- Job: hangs one leg of a 3.3 kg robot in two bearings and lets a servo above turn it about the vertical. The servo's shaft must not carry the leg.
- Datum: the servo's underside, measured downward on the yaw axis.
- Output disc: 16 mm diameter, face at 4 mm, 2 mm dowel holes at 90° on a 12 mm circle. Its centre screw sits in a 5 mm recess and must be reached from below.
- Bearings: 25 mm bore, at 0.5 to 4.5 mm and 8.5 to 12.5 mm; inner rings 27.2 mm outside.
- Leg yoke: its top face lies at 14 mm. It has an 8 mm centre bore and four M3 screws on a 13 mm square, driven from below and entering 5 mm.
- Loads: 65 N along the axis, 7.1 N m tilting, 4.7 N m servo torque.
- Nothing may work loose upward into the servo.
- Twelve a year; dry, indoors.

Everything here is round and must be concentric, so the hub is turned from 6061-T6 bar; its spigot is turned from the back, and the dowel holes and threads follow in a jig.

The seat is 24.98 mm, which leaves room for retaining compound in both bearings. A 27 mm flange, 1.5 mm thick, carries the lower inner ring and stays off its shield. The bearings' middles are 8 mm apart, so the tilting moment puts 7.1 / 0.008 = 890 N on each.

The output disc sits in a 16.5 mm recess whose floor is 0.5 mm below it, so it carries no weight. Four dowels bridge the gap and turn the hub: 4.7 / (4 x 0.006) = 196 N each. They stand in blind holes, 4 mm below the recess floor, and end 0.5 mm under the servo, so they can neither sink nor climb out.

Below, a 7.97 mm spigot centres the yoke, and four M3 threads, 6 mm deep, take its screws. A 5 mm bore right through the hub lets a driver reach the disc's centre screw.

The model, in FreeCAD:

```python
"""Yaw hub. Leads the leg's load and moment into two bearings. The horn stands clear of the recess's floor and turns it by four dowels, which are shut in between their blind holes and the servo's case. z = 0 is the flange's underside, 14 mm below the servo's, and z points up"""

import FreeCAD as App
import Part
from FreeCAD import Vector
from math import cos, radians, sin, tan

PITCH = {2: 0.4, 2.5: 0.45, 3: 0.5}
LEAD_IN = 0.3
SLIP = 0.03
BOND = 0.02  # play of a seat that is bonded with retaining compound
HORN_D = 16
HORN_H = 4
HORN_PCD = 12
HORN_WAY = 5
PIN_D = 2
PIN_HOLES = [(HORN_PCD / 2 * cos(radians(a)), HORN_PCD / 2 * sin(radians(a))) for a in range(0, 360, 90)]
YAW_BORE = 25
YAW_FLANGE = 1
SPIGOT_H = 2
HUB_D, HUB_FLANGE, HUB_SPIGOT, HORN_GAP = 27, 1.5, 8, 0.5
HUB_PIN = 8  # a dowel's length; it stands on the floor of a blind hole
HUB_SCREWS = [(x, y) for x in (-6.5, 6.5) for y in (-6.5, 6.5)]
BASE_DEPTH = 11.5
HUB_H = HUB_FLANGE + YAW_FLANGE + BASE_DEPTH - HORN_GAP


def turned(points):
    """A solid of revolution about z, from (radius, z)."""
    corners = [Vector(r, 0, z) for r, z in points]
    profile = Part.Face(Part.makePolygon(corners + corners[:1]))
    return profile.revolve(Vector(0, 0, 0), Vector(0, 0, 1), 360)


def drilled_depth(d, depth):
    return depth + 3 * PITCH[d]


def tapped(d, depth):
    """A blind thread from z = 0 downward, with its deeper core hole and the drill's point."""
    core, end = (d - PITCH[d]) / 2, drilled_depth(d, depth)
    return turned([(0, 0), (d / 2, 0), (d / 2, -depth), (core, -depth), (core, -end), (0, -end - core * tan(radians(31)))])


def yaw_hub_profile():
    """From the flange up, as (radius, z)."""
    seat = (YAW_BORE - BOND) / 2
    return [(HUB_D / 2, 0), (HUB_D / 2, HUB_FLANGE), (seat, HUB_FLANGE), (seat, HUB_H - LEAD_IN), (seat - LEAD_IN, HUB_H)]


def yaw_spigot_profile():
    r = (HUB_SPIGOT - SLIP) / 2
    return [(r - LEAD_IN, -SPIGOT_H), (r, LEAD_IN - SPIGOT_H), (r, 0)]


def dowel_seat(depth):
    """A blind reamed hole from z = 0 downward: the dowel stands on the step over the drill's point."""
    r, core = PIN_D / 2, PIN_D / 2 - 0.1
    return turned([(0, 0), (r, 0), (r, -depth), (core, -depth), (core, -depth - 0.5), (0, -depth - 0.5 - core * tan(radians(31)))])


hub = turned([(0, -SPIGOT_H), *yaw_spigot_profile(), *yaw_hub_profile(), (0, HUB_H)])
hub = hub.cut(Part.makeCylinder((HORN_D + HORN_GAP) / 2, HORN_H, Vector(0, 0, HUB_H - HORN_H)))
hub = hub.cut(Part.makeCylinder(HORN_WAY / 2, HUB_H + SPIGOT_H + 2, Vector(0, 0, -SPIGOT_H - 1)))

seat = dowel_seat(HUB_PIN)
for x, y in PIN_HOLES:
    hub = hub.cut(seat.translated(Vector(x, y, HUB_H)))

thread = tapped(3, 6).rotated(Vector(0, 0, 0), Vector(1, 0, 0), 180)
for x, y in HUB_SCREWS:
    hub = hub.cut(thread.translated(Vector(x, y, 0)))

result = hub
Part.show(result)
```
